- Barrel of a double-acting air clamp, 3,000 a year. Datum: bore axis and base face.
- A 50 mm piston, 13.6 thick, travels 34. It enters from the front, its free seal 51 across.
- Each end cover sits in a 50.6 seat behind a DIN 472 50 × 2 ring (groove 53 × 2.15). Ring to piston stop measures 6.5, ring excluded.
- Base: a plate with M8 screws on a 48 square, up to about 1 kN each.
- Front: a bracket on two of the same positions. Its M8 screws reach 21 deep and pull 1.6 kN each; its pilots are 10.9 across and 2 long.
- Two 1/4 inch pipe fittings on one side, screwing in up to 12 mm.
- Outside switches must be possible on later versions.
- 1.0 MPa, chips and coolant mist.

The section is constant apart from the bore and holes, so I extrude it in 6063-T6, 62 mm square, and draw the switch tracks into the die. A 9 mm rib carries the ports. They are 13.1 deep, and from the plain side they would break into the bore.

Piston, travel, cover stacks, rings and a 2 mm lip at each end add up to 68.6 long. The lip sees 2.0 kN, or 6 MPa in shear. The tracks are kept shallow enough to leave 1.3 mm over the ring grooves.

Each corner hole has an 11 mm counterbore, 8.5 deep, for the pilots, then M8 thread down to 25. The bracket's screws thus hold on 12.5 mm. A 3 mm drilling beside each cover feeds the bore. At the front it opens into a 51.2 undercut, so the 51 seal passes without touching its edge. The bore is honed and hard anodised for wear.

The part in FreeCAD (millimetres):

```python
"""Body."""

import FreeCAD as App
import Part
from FreeCAD import Vector
from math import radians, tan

BORE = 50
LEAD_IN = 0.5
EDGE_BREAK = 0.3
BODY_W = 62
BODY_L = 68.6
BODY_CORNER = 2
PROFILE_R = 0.4
RIB_H = 9
RIB_TOP_W = 21
RIB_ROOT_W = 29
RIB_TOP = BODY_W / 2 + RIB_H
TRACK_W = 27.5
TRACK_MOUTH = 25
TRACK_DEPTH = 3.2  # keeps a wall over the circlip groove
TRACK_LIP = 1.5
TRACK_FIN = 2.8
CHANNEL_W = 6.5  # switch channels beside the rib
CHANNEL_MOUTH = 5
CHANNEL_FLOOR = 28  # keeps a wall over the circlip groove
CHANNEL_DEPTH = 5
CHANNEL_ANGLE = 25
HOLE_PITCH = 48
SCREW_D = 8
SCREW_CORE = 6.8
CBORE_D = 11  # reamed H7
CBORE_DEPTH = 8.5
HOLE_THREAD_END = 25
PORT_D = 13.157
PORT_CORE = 11.5
PORT_FROM_END = 11
PORT_ROOM = 12.2  # a fitting screws in so far: the longest R 1/4 needs 11, a G 1/4 stud 12
PORT_RUN_OUT = (13.4, 3.2)  # undercut at the end of that room, across and along; it takes the tap's lead, so the thread is full throughout
PORT_THREAD = PORT_ROOM - PORT_RUN_OUT[1]
PORT_DEPTH = 13.1
AIRWAY_D = 3  # enters the bore beside the cover
AIRWAY_FROM_END = (9.7, 10.9)  # at the base and at the rod end
PORT_Z = (PORT_FROM_END, BODY_L - PORT_FROM_END)
AIRWAY_Z = (AIRWAY_FROM_END[0], BODY_L - AIRWAY_FROM_END[1])
ENTRY_ANGLE = 30
GALLERY_D = 51.2
GALLERY_W = 3.2
GALLERY_FLANK = (GALLERY_D - BORE) / 2 / tan(radians(ENTRY_ANGLE))
SEAT_D = 50.6  # lets the 50 piston pass
SEAT_LIP = 2  # sheared with 6 MPa at full pressure; the standard's 4.5 is for the ring's whole rating
CIRCLIP_GROOVE_D = 53  # leaves 1.3 of wall under the tracks and 1.5 under the channels
CIRCLIP_GROOVE_W = 2.15
SEAT_LEAD = (0.4, 0.8)  # entries for the seals at the mouth and behind the groove, across and along
GROOVE_END = SEAT_LIP + CIRCLIP_GROOVE_W
SEAT_DEPTH = 7.6  # from here a cone runs into the bore: it stops the cover and leads the piston seal in
SEAT_STEP = (SEAT_D - BORE) / 2
SEAT_CONE = SEAT_STEP / tan(radians(ENTRY_ANGLE))
Z_AXIS = Vector(0, 0, 1)


def prism(points):
    """The (x, y) polygon extruded over the length of the body."""
    corners = [Vector(x, y, 0) for x, y in points]
    return Part.Face(Part.makePolygon(corners + corners[:1])).extrude(Vector(0, 0, BODY_L))


def turned(points):
    """Solid of revolution about the z axis, its outside through these (radius, z) points."""
    outline = [(0, points[0][1])] + points + [(0, points[-1][1])]
    corners = [Vector(r, 0, z) for r, z in outline]
    return Part.Face(Part.makePolygon(corners + corners[:1])).revolve(Vector(0, 0, 0), Z_AXIS, 360)


def from_far_end(points):
    """The same (radius, z) points seen from the other end of the body."""
    return [(r, BODY_L - z) for r, z in reversed(points)]


def body_profile():
    """The outside of the extrusion, with the port rib toward -x."""
    side = BODY_W / 2
    flat = side - BODY_CORNER
    outside = prism([
        (-RIB_TOP, -RIB_TOP_W / 2),
        (-side, -RIB_ROOT_W / 2),
        (-side, -flat),
        (-flat, -side),
        (flat, -side),
        (side, -flat),
        (side, flat),
        (flat, side),
        (-flat, side),
        (-side, flat),
        (-side, RIB_ROOT_W / 2),
        (-RIB_TOP, RIB_TOP_W / 2),
    ])

    # half a track, on one side of its fin
    track = [
        (side - TRACK_DEPTH, TRACK_FIN / 2),
        (side - TRACK_DEPTH, TRACK_W / 2),
        (side - TRACK_LIP, TRACK_W / 2),
        (side - TRACK_LIP, TRACK_MOUTH / 2),
        (side, TRACK_MOUTH / 2),
        (side, TRACK_FIN / 2),
    ]
    shoulder = CHANNEL_FLOOR + CHANNEL_DEPTH
    neck = shoulder + (CHANNEL_W - CHANNEL_MOUTH) / 2
    channel = [
        (CHANNEL_FLOOR, -CHANNEL_W / 2),
        (shoulder, -CHANNEL_W / 2),
        (neck, -CHANNEL_MOUTH / 2),
        (RIB_TOP, -CHANNEL_MOUTH / 2),
        (RIB_TOP, CHANNEL_MOUTH / 2),
        (neck, CHANNEL_MOUTH / 2),
        (shoulder, CHANNEL_W / 2),
        (CHANNEL_FLOOR, CHANNEL_W / 2),
    ]
    grooves = []
    for angle in (-90, 0, 90):
        for hand in (1, -1):
            half = prism([(x, hand * y) for x, y in track])
            grooves.append(half.rotated(Vector(0, 0, 0), Z_AXIS, angle))
    for angle in (180 - CHANNEL_ANGLE, 180 + CHANNEL_ANGLE):
        grooves.append(prism(channel).rotated(Vector(0, 0, 0), Z_AXIS, angle))
    for groove in grooves:
        outside = outside.cut(groove)

    long_edges = [e for e in outside.Edges if abs(e.Length - BODY_L) < 0.001]
    return outside.makeFillet(PROFILE_R, long_edges)


body = body_profile()

# bore, with a seat and circlip groove at each end and the gallery at the rod end
seat = [
    (SEAT_D / 2 + SEAT_LEAD[0], 0),
    (SEAT_D / 2, SEAT_LEAD[1]),
    (SEAT_D / 2, SEAT_LIP),
    (CIRCLIP_GROOVE_D / 2, SEAT_LIP),
    (CIRCLIP_GROOVE_D / 2, GROOVE_END),
    (SEAT_D / 2 + SEAT_LEAD[0], GROOVE_END),
    (SEAT_D / 2, GROOVE_END + SEAT_LEAD[1]),
    (SEAT_D / 2, SEAT_DEPTH),
    (BORE / 2, SEAT_DEPTH + SEAT_CONE),
]
gallery = [
    (BORE / 2, AIRWAY_Z[1] - GALLERY_W / 2 - GALLERY_FLANK),
    (GALLERY_D / 2, AIRWAY_Z[1] - GALLERY_W / 2),
    (GALLERY_D / 2, AIRWAY_Z[1] + GALLERY_W / 2),
    (BORE / 2, AIRWAY_Z[1] + GALLERY_W / 2 + GALLERY_FLANK),
]
body = body.cut(turned(seat + gallery + from_far_end(seat)))

# screw holes, counterbored and threaded from both ends
screw = [
    (CBORE_D / 2 + LEAD_IN, 0),
    (CBORE_D / 2, LEAD_IN),
    (CBORE_D / 2, CBORE_DEPTH),
    (SCREW_D / 2, CBORE_DEPTH),
    (SCREW_D / 2, HOLE_THREAD_END),
    (SCREW_CORE / 2, HOLE_THREAD_END),
]
screw_hole = turned(screw + from_far_end(screw))
for x in (-HOLE_PITCH / 2, HOLE_PITCH / 2):
    for y in (-HOLE_PITCH / 2, HOLE_PITCH / 2):
        body = body.cut(screw_hole.translated(Vector(x, y, 0)))

# ports and airways, from the top of the rib
port = turned([
    (PORT_D / 2 + EDGE_BREAK, 0),
    (PORT_D / 2, EDGE_BREAK),
    (PORT_D / 2, PORT_THREAD),
    (PORT_RUN_OUT[0] / 2, PORT_THREAD),
    (PORT_RUN_OUT[0] / 2, PORT_ROOM),
    (PORT_CORE / 2, PORT_ROOM),
    (PORT_CORE / 2, PORT_DEPTH),
])
for z in PORT_Z:
    inward = App.Placement(Vector(-RIB_TOP, 0, z), App.Rotation(Vector(0, 1, 0), 90))
    body = body.cut(port.transformed(inward.toMatrix()))
for z in AIRWAY_Z:
    body = body.cut(Part.makeCylinder(AIRWAY_D / 2, RIB_TOP, Vector(-RIB_TOP, 0, z), Vector(1, 0, 0)))

result = body
Part.show(result)
```
